- Carries the inner feet of the front and the rear fender on one side of a forest robot.
- It sits on the flat outer wall of a side box, 230 mm long and made of 1.9 mm sheet. Datum: the middle of that wall's length, and the wall's outer face.
- Wall holes for M5 at 70 mm to either side, all on one level; screws come from inside the box.
- The fender feet, 2.3 mm sheet, lie level 10 mm above those holes. Each has a 5.5 mm hole 97 mm from the middle and 10 mm out from the wall.
- The feet's position varies by a millimetre or so, since the fenders are bent sheet.
- Load: a muddy fender of 1.3 kg at 2 g, 26 N at each end.
- Wet, muddy, and hit by stones. Yearly need: 40.

A 20 x 20 mm slotted profile fits this place directly. Its side slot lies on the wall's screw line, its top face comes 10 mm above that line, and its top slot runs 10 mm out from the wall, right under the fenders' holes.

The slots take M5 hammer nuts, which slide. That absorbs the fenders' bending tolerance along the bar, and I need no drilled or tapped hole at all. Loads of 26 N are small for this section; the stock size is chosen for its slot, not for strength.

The bar is sawn to 230 mm, the full length of the box. The fender screws then sit 18 mm from its ends, so the nuts are fully held. 6063-T6 is the usual alloy for such extrusions, and anodising protects it against mud and scratches.

The model, in build123d:

```python
"""Step bar. It is drawn along z from one end, centred on its own axis: the middle of the wall's length is at z = 115,
and the wall's outer face lies 10 mm from the axis. Its four sides are alike, so any of them may lie on the wall."""

import math
from build123d import *

PLATE_T = 3.04  # aluminium sheet
CLEAR = {3: 3.4, 4: 4.5, 5: 5.5, 6: 6.6, 6.35: 7, 8: 9}  # clearance holes
NOSE_Y = 100
BOX_X = 115
TUB_TOP = 427
SPACER_T = 2
COVER_Z = TUB_TOP + SPACER_T
DECK_TOP = COVER_Z + PLATE_T
PROFILE_30 = dict(size=30, slot=8.2, lip=2.1, cavity=16.5, shoulder=10, core=6, bore=6.8, corner=3, void=(11.5, 4))  # slot 8, for M6 hammer nuts
PROFILE_20 = dict(size=20, slot=6.2, lip=1.6, cavity=11, shoulder=6.5, core=3.9, bore=4.2, corner=1.5, void=None)  # slot 6, for M5 hammer nuts
BAR = PROFILE_30["size"]
END_TAP = {8: 25, 5: 18}  # depth of the threads in the profiles' ends
RAIL_Y, RAIL_L = 258, 708
BUMPER_L = 570
FENDER_TOP = 375
FENDER_POST_X = 338
FENDER_POST_L = DECK_TOP - FENDER_TOP
FOOT_L = 150
FOOT_SCREWS = (-58, 58)
POST_L = 520
CLEAT_L = 85
CLEAT_SCREWS = (16, 44)
CROSSBAR_L = 2 * RAIL_Y - BAR - 0.4
CLEAT_Y = RAIL_Y - BAR
LOWER_SCREW = 6.35
ENDS = (-1, 1)
CORNERS = [(a, b) for a in ENDS for b in ENDS]  # signs of x and y in the four quarters


def outline(corners):
    """A flat shape through corners (x, y) or (x, y, radius)."""
    with BuildSketch() as shape:
        with BuildLine():
            Polyline(*[c[:2] for c in corners], close=True)
        make_face()
        for radius in sorted({c[2] for c in corners if len(c) == 3 and c[2]}):
            fillet([v for v in shape.vertices() if any(math.dist((v.X, v.Y), c[:2]) < 1e-4 for c in corners if c[2:] == (radius,))], radius)
    return shape.sketch


def quarters(points):
    """The points of one quarter, and their images in the other three."""
    return [(a * x, b * y) for a, b in CORNERS for x, y in points]


def holes(points, d):
    with BuildSketch() as pattern:
        with Locations(*points):
            Circle(d / 2)
    return pattern.sketch


def profile_corners(p):
    """The outside of a slotted profile."""
    half, slot, cavity, under = p["size"] / 2, p["slot"] / 2, p["cavity"] / 2, p["size"] / 2 - p["lip"]
    flank = [(half, slot, 0.4), (under, slot, 0.4), (under, cavity, 0.4), (p["shoulder"], cavity, 0.4), (p["core"], cavity - p["shoulder"] + p["core"], 0.4)]
    side = [(x, -y, r) for x, y, r in flank] + flank[::-1] + [(half, half, p["corner"])]
    return [(x * c - y * s, x * s + y * c, r) for c, s in ((1, 0), (0, 1), (-1, 0), (0, -1)) for x, y, r in side]


def profile_voids(p):
    """Place and diameter of the holes along a slotted profile."""
    return [(0, 0, p["bore"])] + ([(x, y, p["void"][1]) for x, y in quarters([(p["void"][0],) * 2])] if p["void"] else [])


def profile(p):
    with BuildSketch() as section:
        add(outline(profile_corners(p)))
        for x, y, d in profile_voids(p):
            add(holes([(x, y)], d), mode=Mode.SUBTRACT)
    return section.sketch


COUNTERBORE = {5: 9.5, 6: 13, LOWER_SCREW: 13, 8: 14}  # those of 13 mm take a washer
BARS = {  # profile, length, cross holes (place, screw, side of its counterbore), tapped ends (thread, which ends)
    "rail": (PROFILE_30, RAIL_L, [(RAIL_L / 2 + a * FENDER_POST_X, 5, 1) for a in ENDS], None),
    "bumper": (PROFILE_30, BUMPER_L, [], None),
    "step bar": (PROFILE_20, 2 * BOX_X, [], None),
    "fender post": (PROFILE_20, FENDER_POST_L, [], (5, (0, 1))),
    "cross tie": (PROFILE_20, 2 * NOSE_Y, [], (5, (0, 1))),
    "mast foot": (PROFILE_30, FOOT_L, [(FOOT_L / 2, 8, 1)] + [(FOOT_L / 2 + x, 6, -1) for x in FOOT_SCREWS], None),
    "mast post": (PROFILE_30, POST_L, [], (8, (0, 1))),
    "cleat": (PROFILE_30, CLEAT_L, [(z, 6, 1) for z in CLEAT_SCREWS], (8, (1,))),
    "crossbar": (PROFILE_30, CROSSBAR_L, [(CROSSBAR_L / 2, LOWER_SCREW, -1)] + [(CROSSBAR_L / 2 + b * CLEAT_Y, 8, 1) for b in ENDS], None),
}
name = "step bar"

p, length, cross, tapped = BARS[name]
with BuildPart() as bar:
    extrude(profile(p), length)
    for z, screw, side in cross:
        extrude(Plane.YZ * holes([(0, z)], CLEAR[screw]), p["size"], both=True, mode=Mode.SUBTRACT)
        extrude(Plane.YZ.offset(side * p["core"]) * holes([(0, z)], COUNTERBORE[screw]), side * p["size"], mode=Mode.SUBTRACT)
    for end in tapped[1] if tapped else ():
        with Locations((0, 0, end * length)):
            Cylinder(tapped[0] / 2, 2 * END_TAP[tapped[0]], mode=Mode.SUBTRACT)

result = bar.part
```
